An ultrasonic sensor looks out through the 4 mm rear board of a small indoor robot, and needs a holder behind that board. The sensor's circuit board is 45 × 20 × 1.6 mm. Two 16 mm cans, 26 mm apart and 12 mm tall, stand on its front and pass through 16.6 mm holes. A crystal near its lower edge stands 3.5 mm high on the same side, and a 10 mm wide plug sits at the top of its back.

From the sensor's centre, screw holes of 4.5 mm lie 14 mm to each side and 15 mm up; the screws come from outside. The sensor weighs 9 g and sees only driving vibration. It should come out without tools once the holder is off. Ten holders a year.

With 9 g to hold, the part is all about fit. I print it in PETG, which takes tapping screws directly and needs no tool for ten a year.

The sensor's board slides up from below into two side grooves, each 1.9 mm wide for the 1.6 mm board. No clip is needed: once the holder is screwed on, the cans sit in their holes and stop the sensor from sliding out. The grooves start 4 mm behind the mounting face, which keeps the 3.5 mm crystal off the rear board.

Above the sensor a solid bridge has two 2.8 mm holes for 3.5 mm tapping screws. A 12 mm channel through its back gives the plug and lead a way out. The whole is 51 × 30 × 9.5 mm, and it prints standing on its top edge, so the grooves need no support.

CAD program (CadQuery, mm):

```python
"""Sensor holder."""

import cadquery as cq

SLOT_PLAY = 0.3
SONAR = (45, 20, 1.6)
SONAR_OFF, HOLDER, HOLDER_SCREWS = 4, (51, 30, 9.5), ((-14, 15), (14, 15))  # the board stands off the plywood, clear of its crystal

width, height, depth = HOLDER
# the board slides into its grooves from below; then the cans, in their holes, keep it there
holder = (
    cq.Workplane("XY", origin=(0, (height - SONAR[1]) / 2, 0))
    .rect(width, height)
    .extrude(-depth)
)
opening = cq.Workplane("XY").rect(SONAR[0] - 2.4, SONAR[1] + 1).extrude(-depth)
screws = cq.Workplane("XY").pushPoints(HOLDER_SCREWS).circle(2.8 / 2).extrude(-depth)

below = cq.Workplane("XY", origin=(0, 0, -SONAR_OFF))
grooves = below.rect(SONAR[0] + 1, SONAR[1] + 1).extrude(-(SONAR[2] + SLOT_PLAY))
lead = (
    cq.Workplane("XY", origin=(0, 0, -SONAR_OFF))
    .rect(12, 2 * height)
    .extrude(-depth)  # way of the lead
)

result = holder.cut(opening).cut(screws).cut(grooves).cut(lead)
```
